Design the last gear of a brush drive in a cleaning robot. It turns the brush, and the user pulls the brush out of it sideways for cleaning. One per robot, 50,000 a year.

Let z = 0 be the gear's face toward the brush, z pointing away from the brush. An acetal idler of module 0.7, 26 teeth, shift -0.3 and 20 degrees drives it one to one from 18.2 mm away, between z 0 and 4. The acetal case has a bearing bore of 9.7 mm from z -0.2 to -5.8. The acetal cover has one of 5.2 mm from z 4.2 to 6.6. The case's wall stands at radius 10.6.

The brush ends in a 4.9 mm square peg that reaches to z -1.4. It runs at 1,200 rpm with 0.033 N m, and 0.1 N m when it jams. Hair and fine dust come near the brush side.

Teeth, two journals and the brush's coupling fit in one nylon moulding. Nylon runs well against the acetal of idler, case and cover, so no bushes are needed.

One to one on 18.2 mm means 26 teeth of module 0.7, with a shift of +0.3 to match the idler's -0.3. Over the 4 mm face a jam puts 0.1/0.0091 = 11 N on the teeth, about 10 MPa.

The brush side has the large journal, 9.4 mm, because the 5 mm square socket lies inside it. At the socket's corners about 1.2 mm of wall remains. The peg enters the socket by 4.3 mm and slides out without a catch. The socket goes on to z 1.8, so the peg never touches bottom. On the other side a 5 mm journal, 2.5 long, is enough. The gate is on the end of that journal, away from the teeth.

The part in CadQuery (millimetres):

```python
"""Roller gear."""

from math import acos, cos, degrees, pi, radians, sin, tan
import cadquery as cq

DRAFT = 0.6
LEAD_IN = 0.3
SHIFT, THINNING = 0.3, 0.1
ROLLER_GEAR = (0.7, 26)
PLATE = 1.8
GEAR_GAP = 0.5
FACE = (3, 3, 4, 4.7)                           # face width in each layer
LAYER = [PLATE + GEAR_GAP * (k + 1) + sum(FACE[:k]) for k in range(4)]
SQUARE = 5


def polar(r, angle):
    return r * cos(radians(angle)), r * sin(radians(angle))


def teeth(module, count, shift, turn=0):
    pressure = radians(20)
    pitch = module * count / 2
    base, root, tip = pitch * cos(pressure), pitch - module * (1.25 - shift), pitch + module * (1 + shift - 0.1 * (shift > 0))
    start = max(base, root)
    middle = (start + tip) / 2

    def half(r):
        roll = acos(min(base / r, 1))
        return degrees((pi / 2 + 2 * shift * tan(pressure) - THINNING) / count + tan(pressure) - pressure - tan(roll) + roll)

    step = 360 / count
    profile = cq.Workplane("XY").moveTo(*polar(root, turn * step - half(start)))
    for k in range(count):
        mid = (k + turn) * step
        if root < start:
            profile = profile.lineTo(*polar(start, mid - half(start)))
        profile = (
            profile
            .threePointArc(polar(middle, mid - half(middle)), polar(tip, mid - half(tip)))
            .lineTo(*polar(tip, mid + half(tip)))
            .threePointArc(polar(middle, mid + half(middle)), polar(start, mid + half(start)))
        )
        if root < start:
            profile = profile.lineTo(*polar(root, mid + half(start)))
        if k < count - 1:
            profile = profile.lineTo(*polar(root, mid + step - half(start)))
    return profile.close()


gear = teeth(*ROLLER_GEAR, SHIFT, 0.5).extrude(FACE[2])
hub = cq.Workplane("XY").circle((SQUARE + 4.4) / 2).extrude(0.1 - LAYER[1])
peg = (
    cq.Workplane("XY", origin=(0, 0, FACE[2]))
    .circle(SQUARE / 2)
    .extrude(2.5)
    .faces(">Z")
    .edges()
    .chamfer(LEAD_IN)
)

# the square socket that drives the roller
socket = (
    cq.Workplane("XY", origin=(0, 0, 0.1 - LAYER[1]))
    .rect(SQUARE, SQUARE)
    .extrude(1.8 - (0.1 - LAYER[1]), taper=DRAFT)
)

result = gear.union(hub).union(peg).cut(socket)
```
